- Room-side face of a through-wall exhaust fan. It covers a 160 mm hole and carries the whole fan: 1.3 kg, centred about 60 mm behind the face.
- Datum: centre of the front face.
- Wall: four 4 mm screws on a 162 mm square.
- Duct: steel tube, 148 mm outside and 0.5 mm thick, joined square to the back on the same centre. Its end can be opened out once in place.
- Wire guard: four M4 x 6 screws at 84 mm radius, on the diagonals. Each clamps a loop of 1.6 mm wire, 7.6 mm wide, under a 10 mm head. Their square nuts, 7 mm wide and 3.5 mm high, go behind.
- Room: 220 mm square; plate and guard together at most 15 mm off the wall.
- Steam, grease and wiping. The plate must conduct to the duct for earthing.
- 60,000 a year.

The plate must be stiff, leave room for nuts behind it and hold a thin tube. I draw it from 0.8 mm DC01 steel and powder coat it after welding; at this volume the die pays.

At 192 mm square it overlaps the hole by 16 mm a side. The rim turns back 7 mm, which stiffens the edge and keeps the nuts and screw ends more than 1.5 mm off the wall.

A recess 1 mm deep, with an ear of 7 mm radius at each guard screw, sinks the wire loops so that they stand only 0.6 mm proud. The wall screws pass through 5 mm holes in 2 mm dimples.

The centre is flanged back into a collar of 148.4 mm bore, 11 mm deep. Its mouth radius is 2.4 mm, three thicknesses, and the duct's end can be flared over it. About 7.6 mm of straight collar remains for spot welds.

CAD program (FreeCAD, mm):

```python
"""Wall plate. Turned-back rim, a pressed ring with an ear for each guard screw, and four dimpled holes."""

from math import acos, cos, degrees, radians, sin

import FreeCAD as App
import Part
from FreeCAD import Vector

PLATE, PLATE_CORNER, RIM, DRAW_R = 192, 9, 7, 2.4
PLATE_T = 0.8
MOUNT_PITCH, MOUNT_HOLE, DIMPLE_D, DIMPLE_FLOOR, DIMPLE_DEPTH = 162, 5, 11, 7, 2
RECESS_R, RECESS_DEPTH, RECESS_SLOPE, EAR_R = 82, 1, 2.5, 7
COLLAR_END, COLLAR_PLAY = 11, 0.2  # the collar round the duct's mouth
M4_CLEAR = 4.5
DUCT_R = 74
GUARD_ANGLES, GUARD_SCREW_R = (45, 135, 225, 315), 84

MOUNTS = [(x * MOUNT_PITCH / 2, y * MOUNT_PITCH / 2) for x in (-1, 1) for y in (-1, 1)]


def polar(r, angle, z):
    return Vector(r * cos(radians(angle)), r * sin(radians(angle)), z)


def recess_outline(z, grow):
    """The ring with its four ears, the corners between them rounded by EAR_R - grow."""
    ring_r = RECESS_R + grow
    blend_r = RECESS_R + EAR_R  # where the corner arcs have their centres
    swing = degrees(
        acos((blend_r**2 + GUARD_SCREW_R**2 - (2 * EAR_R) ** 2) / (2 * blend_r * GUARD_SCREW_R))
    )

    def corner(angle, side):
        """The corner arc's end on the ring, its middle and its end on the ear."""
        ear = polar(GUARD_SCREW_R, angle, z)
        centre = polar(blend_r, angle + side * swing, z)
        t = (EAR_R + grow) / (2 * EAR_R)
        ring_end = polar(ring_r, angle + side * swing, z)
        ear_end = ear + (centre - ear) * t
        inward = (ring_end + ear_end) * 0.5 - centre
        inward.normalize()
        return ring_end, centre + inward * (EAR_R - grow), ear_end

    edges = []
    start = polar(ring_r, GUARD_ANGLES[-1] + swing, z)
    for a in GUARD_ANGLES:
        ring_in, mid_in, ear_in = corner(a, -1)
        ring_out, mid_out, ear_out = corner(a, 1)
        edges += [
            Part.Arc(start, polar(ring_r, a - 45, z), ring_in).toShape(),
            Part.Arc(ring_in, mid_in, ear_in).toShape(),
            Part.Arc(ear_in, polar(GUARD_SCREW_R + EAR_R + grow, a, z), ear_out).toShape(),
            Part.Arc(ear_out, mid_out, ring_out).toShape(),
        ]
        start = ring_out
    return Part.Wire(edges)


def plate_form():
    """The solid behind the plate's face, as deep as the collar."""
    form = Part.makeBox(PLATE, PLATE, COLLAR_END, Vector(-PLATE / 2, -PLATE / 2, -COLLAR_END))
    upright = [e for e in form.Edges if abs(e.CenterOfMass.z + COLLAR_END / 2) < 0.01]
    form = form.makeFillet(PLATE_CORNER, upright)
    form = form.makeFillet(DRAW_R, [e for e in form.Edges if abs(e.CenterOfMass.z) < 0.01])

    recess = Part.makeLoft(
        [recess_outline(-RECESS_DEPTH, 0), recess_outline(0, RECESS_SLOPE)], True, True
    )
    form = form.cut(recess)

    dimples = [
        Part.makeCone(DIMPLE_FLOOR / 2, DIMPLE_D / 2, DIMPLE_DEPTH, Vector(x, y, -DIMPLE_DEPTH))
        for x, y in MOUNTS
    ]
    form = form.cut(dimples)
    dimple_edges = [
        e
        for e in form.Edges
        if isinstance(e.Curve, Part.Circle)
        and round(e.Curve.Radius, 3) in (DIMPLE_FLOOR / 2, DIMPLE_D / 2)
    ]
    form = form.makeFillet(2 * PLATE_T, dimple_edges)

    mouth_r = DUCT_R + COLLAR_PLAY
    form = form.cut(Part.makeCylinder(mouth_r, 2 * COLLAR_END, Vector(0, 0, -2 * COLLAR_END)))
    mouth_edges = [
        e
        for e in form.Edges
        if isinstance(e.Curve, Part.Circle)
        and abs(e.Curve.Radius - mouth_r) < 0.01
        and e.Curve.Center.z > -COLLAR_END / 2
    ]
    return form.makeFillet(DRAW_R, mouth_edges).Solids[0]


form = plate_form()
back = min(form.Faces, key=lambda f: f.CenterOfMass.z)
plate = form.makeThickness([back], -PLATE_T, 1e-4, True)

behind_rim = Part.makeBox(
    2 * PLATE, 2 * PLATE, COLLAR_END, Vector(-PLATE, -PLATE, -RIM - COLLAR_END)
).cut(Part.makeCylinder(RECESS_R, COLLAR_END, Vector(0, 0, -RIM - COLLAR_END)))
plate = plate.cut(behind_rim)

holes = [
    Part.makeCylinder(MOUNT_HOLE / 2, COLLAR_END, Vector(x, y, -COLLAR_END)) for x, y in MOUNTS
]
holes += [
    Part.makeCylinder(M4_CLEAR / 2, COLLAR_END, polar(GUARD_SCREW_R, a, -COLLAR_END))
    for a in GUARD_ANGLES
]
plate = plate.cut(holes).removeSplitter()

result = plate
Part.show(result)
```
